Air blows solder off a robot's iron into a small removable box. This is the box's right side, past which the iron's wire needle reaches. 300 a year. Hot solder drops hit it; it is emptied by hand.

Heights are from the plate under the box, lengths from the nozzle's bracket, rearward.
- The box's end plates have their outer faces at 4 and 128. The front one is 46 high, the rear one 85.5.
- A hood covers the rear: its front face is at 85, its top at 87, and it hangs down to 61.
- The box's floor rests 29.5 high on the edges of a stand. The wall must also keep the box from sliding sideways off it.
- During cleaning the tip stands 24 from the bracket, 55 high and about 9 inside the wall's outer face. The needle leaves it over the wall, rising at 31°.
- The air nozzle stays on the bracket when the box is emptied. It reaches over the box's front, to 16 from the bracket, and its underside is 58 high there. The box is drawn out to the left beneath it.

The wall has two jobs that want different heights. At the rear it has to close the hood, so it is 87 mm high there. At the front the needle crosses it, and is lowest over the wall's inner edge: there, about 7 mm from the tip, the underside of the 1.8 mm needle is about 58 mm high. I cut the front part down to 53 mm, which leaves some 5 mm of air and still stands above the 46 mm end plate. The step lies at 85 mm, where the hood begins.

The lower edge is at 25.5 mm, 4 mm below the floor. This skirt hangs beside the stand and keeps the box in place, yet the box comes off without a screw: it is raised just over 4 mm and drawn to the left under the nozzle. The front part's top is then 57 mm high, only 1 mm below the nozzle, so it must not be made higher, and a box raised by more than 5 mm knocks the nozzle.

It is flat DC01 sheet, 1.5 mm thick, cut by laser and welded to the floor piece. Steel stands the hot drops and welds easily. The coating comes after welding, so that it also covers the seams. All six corners are rounded by 2 mm. The upper one at the front stands free, 7 mm above the end plate, and the two lower ones hang 4 mm below the floor, where fingers reach to lift the box: square, they can cut the hand that empties it. All edges are deburred before the wall is welded on, since a burr from the laser cuts too, and the coating is thin on a sharp edge.

The part in OpenSCAD (millimetres):

```openscad
// Cleaner right wall.

$fn = 96;

BOX_W = 49;
BOX_L = 128;
BOX_H = 87;
BOX_LOW = 53;
BOX_HOOD = 43;
BOX_T = 1.5;
BOX_SEAM = 25.5;
BOX_FRONT = 4;
CORNER_R = 2;

front = BOX_FRONT;
hood = BOX_L - BOX_HOOD;

// A closed outline, its outer and inner corners rounded by r
module outline(corners, r) {
    offset(r = r)
        offset(r = -2 * r)
            offset(delta = r)
                polygon(corners);
}

module wall() {
    translate([BOX_W / 2 - BOX_T, 0, 0])
        rotate([90, 0, 90])
            linear_extrude(height = BOX_T)
                // Every corner is rounded, for the hand that empties the box
                outline([
                    [front, BOX_SEAM],
                    [BOX_L, BOX_SEAM],
                    [BOX_L, BOX_H],
                    [hood, BOX_H],
                    [hood, BOX_LOW],
                    [front, BOX_LOW]
                ], CORNER_R);
}

wall();
```
